Two 30 × 42 × 7 mm thin-section ball bearings carry a short shaft in a robot's wrist, and a gear is pressed onto that shaft against them with up to 3 kN, none of which may pass through the balls. Between the bearings the shaft is 30.01 mm in diameter, the housing's bore is 39 mm, and the shoulders that hold the outer rings are 79 mm apart; the inner rings' faces reach out to about 33.8 mm. The shaft turns at up to 1,230 rpm, and 600 of these parts are needed a year.

The press force has to go from one inner ring straight to the other, so the part is a plain tube round the shaft.

Its length must equal the span between the outer rings' shoulders, 79 mm. If it were shorter, the force would load the balls. If it were longer, the outer rings would have play. So both ends are ground to the measured span.

An outside diameter of 32 mm and a 0.8 mm wall keep it within the inner rings' faces and 3.5 mm clear of the housing. The bore is 30.4 mm, which slips over the shaft with about 0.2 mm all round. Under 3 kN the stress is 3,000/(π × 31.2 × 0.8) = 38 MPa, far below what S355 bears.

Precision steel tube comes in this size, so it is only sawn, ground on its ends and tumbled to take off the burrs.

The part in build123d (millimetres):

```python
"""Quill spacer."""

import math
from types import SimpleNamespace as Sizes
from build123d import *

SHIM = 1  # behind each mitre gear; picked in steps of 0.05 to set its mounting distance
NECK = 160  # from the wrist's flange to its centre
SPIGOT = 4
BIG_MITRE = Sizes(module=2, teeth=32, face=9, bore=30, hub=46, land=36, back=52, key=(5, 12), shim=33)
BIG_MITRE_SEAT = BIG_MITRE.back + SHIM


def outline(points, plane=Plane.XY):
    """A closed outline through (x, y) or (x, y, corner radius), on a plane."""
    if sum(a[0] * b[1] - b[0] * a[1] for a, b in zip(points, [*points[1:], points[0]])) < 0:
        points = points[::-1]
    face = Face(Wire.make_polygon([(p[0], p[1], 0) for p in points]))
    for x, y, *radius in points:
        if radius and radius[0] > 0:
            face = face.fillet_2d(radius[0], [min(face.vertices(), key=lambda v: math.hypot(v.X - x, v.Y - y))])
    return plane.location * face


def turned(profile, place=Location(), mode=Mode.ADD):
    """Revolves a profile of (radius, z) about the z axis of a place."""
    plane = Plane(place)
    return revolve(outline(profile, Plane(place * Plane.XZ.location)), Axis(plane.origin, plane.z_dir), mode=mode)


def band(inner, outer, low, high):
    return [(inner / 2, low), (outer / 2, low), (outer / 2, high), (inner / 2, high)]


TUBE_SEAL = (35, 52, 7)
CARRIER_LIP = SPIGOT + 1 - NECK
QUILL_BEARING = (30, 42, 7)
QUILL_SEAL = TUBE_SEAL
QUILL_RINGS = (CARRIER_LIP + QUILL_SEAL[2] + 2, -BIG_MITRE_SEAT - QUILL_BEARING[2])
QUILL_SPACER = Sizes(d=32, wall=0.8, start=QUILL_RINGS[0] + QUILL_BEARING[2], end=QUILL_RINGS[1])
s = QUILL_SPACER

with BuildPart() as spacer:
    turned(band(s.d - 2 * s.wall, s.d, s.start, s.end))

result = spacer.part
```
